Both ends of each pleated dust cover on our track need a stiff edge that fixes to the machine and comes off from above.

Take widths from the centre line, minus to the right as you face the wall from the cover, and heights from the underside of the track's base. The cover is 198 wide, from height 38 to 93.5, and is bonded on. It fixes to aluminium walls that offer a level top edge at 93.5, 12 mm deep, with M4 threads at ±55, 6.5 mm in from the face; nothing but screw heads and one nipple may stand above 95. The walls' edges are chamfered 1 mm.

These must pass through: rails out to ±74.5 and up to 50, a rack up to 56, and a shock absorber at height 44 with a nut 36 across flats. One wall has a grease nipple on top at -16, 7 mm across flats. All ends should take the same piece.

1,200 a year.

The cover needs an upright face to bond to, and the screws need a level one, so this is an angle: 1.5 mm DC01, laser cut, one bend, zinc plated.

The flange lies on the wall's top edge at 93.5 and finishes at 95. It is 11.5 mm deep, just short of the wall's 12, with two 4.5 mm holes for screws from above. The 1 mm inside radius fits the wall's chamfer.

The web is 198 wide and reaches down to 38. Its opening spans ±77 and rises to 66. The absorber's nut sets that height: 36 across flats is 41.6 across corners, so a corner can stand at 64.8 whichever way the nut is turned. That leaves 26.5 mm of flat web across the top and 22 mm on each side for the bond.

A notch 14 mm wide clears the grease nipple. Every frame has it, so there is only one piece to stock.

The model, in CadQuery:

```python
"""Bellows frame. The bellows' end is bonded to its web; the notch clears the rack's grease nipple.

X runs across the track from its centre line, Y is the height above the base's underside, and Z runs into the wall from its face.
"""

import cadquery as cq

WIDTH = 200
HEIGHT = 95
BASE_H = 36
DRIP_Y = -16
SIDE_Y = WIDTH / 2 - 1
HEM_Z = BASE_H + 2
TUNNEL_Z = 66
OPENING_Y = 77
FRAME_T = 1.5
FRAME_R = 1
FLANGE_L = 11.5
NOTCH_W = 14
NOTCH_Z = 91
FRAME_SCREWS = (-55, 55)
FRAME_SCREW_X = 6.5
CLEAR = {3: 3.4, 4: 4.5, 5: 5.5, 6: 6.6, 8: 9}

FLANGE_Z = HEIGHT - FRAME_T

# A sheet with one square bend, in the YZ plane
section = [
    (HEIGHT, -FRAME_T),
    (HEM_Z, -FRAME_T),
    (HEM_Z, 0),
    (FLANGE_Z, 0),
    (FLANGE_Z, FLANGE_L),
    (HEIGHT, FLANGE_L),
]
frame = (
    cq.Workplane("YZ")
    .polyline(section)
    .close()
    .extrude(SIDE_Y, both=True)
    .edges("|X and >Y and <Z")
    .fillet(FRAME_R + FRAME_T)
    .edges(cq.selectors.NearestToPointSelector((0, FLANGE_Z, 0)))
    .fillet(FRAME_R)
)

opening = cq.Workplane("XY", origin=(0, 0, -FRAME_T)).box(
    2 * OPENING_Y, TUNNEL_Z, FRAME_T, centered=(True, False, False)
)
notch = cq.Workplane("XY", origin=(DRIP_Y, NOTCH_Z, -FRAME_T)).box(
    NOTCH_W, HEIGHT - NOTCH_Z, FRAME_T + FLANGE_L, centered=(True, False, False)
)
frame = frame.cut(opening).cut(notch)

result = (
    frame.copyWorkplane(cq.Workplane("XZ", origin=(0, FLANGE_Z, 0)))
    .pushPoints([(x, FRAME_SCREW_X) for x in FRAME_SCREWS])
    .hole(CLEAR[4], FRAME_T)
)
```
